Sixteen battery cells in a shuttle's traction pack stand in four rows of four and are wired in series. Design the link between neighbouring cells, 300 a year. Every pair of poles to be joined is 71 mm apart, whether along a row or from one row to the next. The poles are level, flat, 26 mm across and tapped M8. Cells may sit a few tenths of a millimetre out of place. The pack's fuse is rated 300 A, and the pack is closed, so heat leaves it slowly.

Because all poles are 71 mm apart, one straight link serves all the joints. Copper keeps the heat down: a 30 × 3 mm bar has 90 mm², and between the poles its resistance is 0.0175 × 71 / 90 = 0.014 milliohm. At 300 A it loses about 1.2 W. Beside a hole 63 mm² remain, which carry 4.8 A/mm² over a short length.

The 30 mm width covers the whole of a 26 mm pole. The bar is 101 long, with 15 mm past each hole's centre and corners rounded to 5. Its 9 mm holes give an M8 bolt half a millimetre of play each way, so a slightly shifted cell does not strain its pole.

It is laser-cut from 3 mm sheet and then tumbled, since a burr under the bar would spoil the contact.

The model, in build123d:

```python
"""Bus bar."""

from build123d import *

SHEET = 3
CELL = (180, 70, 280)
CELL_PITCH = (CELL[0] + 1, CELL[1] + 1)
Z = Vector(0, 0, 1)


def outline(corners):
    """A face through corners (a, b) or (a, b, radius)."""
    with BuildSketch() as sketch:
        with BuildLine():
            Polyline([c[:2] for c in corners], close=True)
        make_face()
        for a, b, radius in (c for c in corners if len(c) > 2):
            fillet(sketch.vertices().sort_by_distance((a, b, 0))[0], radius)
    face = sketch.face()
    return face if face.normal_at().Z > 0 else -face


def rod(d, start, end):
    run = Vector(end) - Vector(start)
    return Solid.make_cylinder(d / 2, run.length, Plane(start, z_dir=run))


PITCH = {3: 0.5, 4: 0.7, 5: 0.8, 6: 1, 8: 1.25, 10: 1.5, 12: 1.75, 14: 2}


def drilled(bores):
    """What the bores take away."""
    cuts = [rod(b.d, b.mouth, b.mouth + b.along * b.depth) for b in bores]
    return cuts + [rod(b.d - PITCH[b.d], b.mouth, b.mouth + b.along * (b.depth + 2 * PITCH[b.d])) for b in bores if b.kind == "blind"]


def pierced(face, holes):
    """The face with round holes: {diameter: centres}."""
    with BuildSketch() as sketch:
        add(face)
        for d, centres in holes.items():
            with Locations(*centres):
                Circle(d / 2, mode=Mode.SUBTRACT)
    return sketch.face()


def oblong(x0, x1, y0, y1, radius=0):
    return outline([(x, y, radius)[:3 if radius else 2] for x, y in ((x0, y0), (x1, y0), (x1, y1), (x0, y1))])


def bus_bar_blank():
    half = CELL_PITCH[1] / 2
    return pierced(oblong(-half - 15, half + 15, -15, 15, 5), {9: [(-half, 0), (half, 0)]})


face = bus_bar_blank()
thickness = SHEET
bores = ()

with BuildPart() as part:
    extrude(face, thickness, dir=Z)
    if bores:
        add(drilled(bores), mode=Mode.SUBTRACT)

result = part.part
```
